The dead end of a 12 mm winch rope lies in an arc on the flat outer face of the drum's flange, its centre 124 mm from the drum's axis. Three identical clamps hold it there. Design the clamp.

Each has one M10 thread in the flange, 13.5 mm outside the rope's centre. The threads are 14° apart round the drum. A fixed plate stands 34 mm from the flange's face, and the clamp and its bolt's head must turn past it.

The rope pulls with 60 kN, but five turns always stay on the drum. At a friction of 0.1 they leave 60 / 23 = 2.6 kN for the three clamps together. The rope is greasy and wet, and is changed in the field with hand tools. 45 a year.

With a single bolt beside the rope, the clamp works best as a lever. A heel on the far side rests on the flange, the bolt pulls in the middle, and a groove presses the rope. Elsewhere the clamp stands 3 mm clear, so the force cannot bypass the rope.

An M10 at 40 N m pulls about 20 kN. The heel is centred 23 mm from the bolt and the rope 13.5 mm, so the rope gets 20 × 23 / 36.5 = 12.6 kN. Gripped on two faces at a friction of 0.13, that holds 3.3 kN a clamp, or about 10 kN for three. At the drum's friction of 0.1 it is still 7.6 kN.

The profile is plasma-cut from 25.4 mm S355, so groove and heel come in one cut, and only the bolt's hole is drilled. At 14° the inner ends have 27 mm each, so the clamps just fit side by side. The height is 22 mm, or 28.4 with the bolt's head, inside the 34 available.

CAD program (build123d, mm):

```python
"""Main clamp. The flange's face is y = 0 and the bolt's axis is x = 0, z = T25 / 2; the rope and the drum's axis lie towards -x."""

from build123d import *

INCH = 25.4
T10 = 9.53
T25 = 25.4
T38 = 38.1
CLEAR = {3: 3.4, 4: 4.5, 6: 6.6, 8: 9, 10: 11, 12: 13.5, 16: 17.5, 20: 22}
Y = Vector(0, 1, 0)
HOOP_X = (0, 825, 2115)
BELLY = 310
FLOOR_TOP = BELLY + T10
PILOT_F8 = 0.08
DRUM_START = 50
LAND = 1
CORE_FACE = DRUM_START - LAND  # where a drum's drive flange begins
CLAMP_HEIGHT, CLAMP_HEEL, CLAMP_LIFT = 22, (18, 28), 3
MAIN_X = 1865
MAIN_WIDTH = 98
MAIN = dict(
    at=(MAIN_X, CORE_FACE + T38 + MAIN_WIDTH / 2, 720), foot=FLOOR_TOP, base=200, back=HOOP_X[2] - MAIN_X,
    core=9 * INCH, wall=1.25 * INCH, length=MAIN_WIDTH, flange=480, t=T38, rope=12, layers=10, lead=36,
    spindle=236, spindle_circle=200, seat=150, pilot_play=PILOT_F8, crown=135, hub=320, hub_circle=280, bolts=12, thread=16, tap=30,
)


def row(count, pitch):
    """Evenly spaced values about zero."""
    return [(k - (count - 1) / 2) * pitch for k in range(count)]


def contour(points):
    """A face from its corners; a third number is that corner's radius."""
    face = Face(Wire.make_polygon([p[:2] for p in points]))
    for x, y, r in (p for p in points if len(p) == 3):
        face = face.fillet_2d(r, [face.vertices().sort_by_distance((x, y, 0))[0]])
    return face


def pierce(points, d):
    """Round holes in the open sketch."""
    with Locations(*points):
        Circle(d / 2, mode=Mode.SUBTRACT)


def drill(holes):
    """Holes in the open part, each (mouth, direction, diameter, depth)."""
    add([Solid.make_cylinder(d / 2, depth, Plane(mouth, z_dir=way)) for mouth, way, d, depth in holes], mode=Mode.SUBTRACT)


def plate(points, t, holes=()):
    """A flat plate with round holes, given as (points, diameter)."""
    with BuildPart() as part:
        with BuildSketch():
            add(contour(points))
            for centres, d in holes:
                pierce(centres, d)
        extrude(amount=t)
    return part.part


def clamp_reach(winch):
    """From the rope's middle out to its clamp's bolt."""
    return (winch["rope"] + CLEAR[10]) / 2 + 2


winch = MAIN

d, (heel, end) = winch["rope"], CLAMP_HEEL
far, near = (u - clamp_reach(winch) for u in row(2, d + 2))
groove = [(far, CLAMP_LIFT), (far, d, 3), (near, d, 3), (near, CLAMP_LIFT)]
edge = [(far - 6, CLAMP_LIFT), *groove, (heel, CLAMP_LIFT), (heel, 0), (end, 0), (end, CLAMP_HEIGHT, 8), (far - 6, CLAMP_HEIGHT, 8)]
with BuildPart() as part:
    add(plate(edge, T25))
    drill([((0, CLAMP_HEIGHT, T25 / 2), -Y, CLEAR[10], CLAMP_HEIGHT)])

result = part.part
```
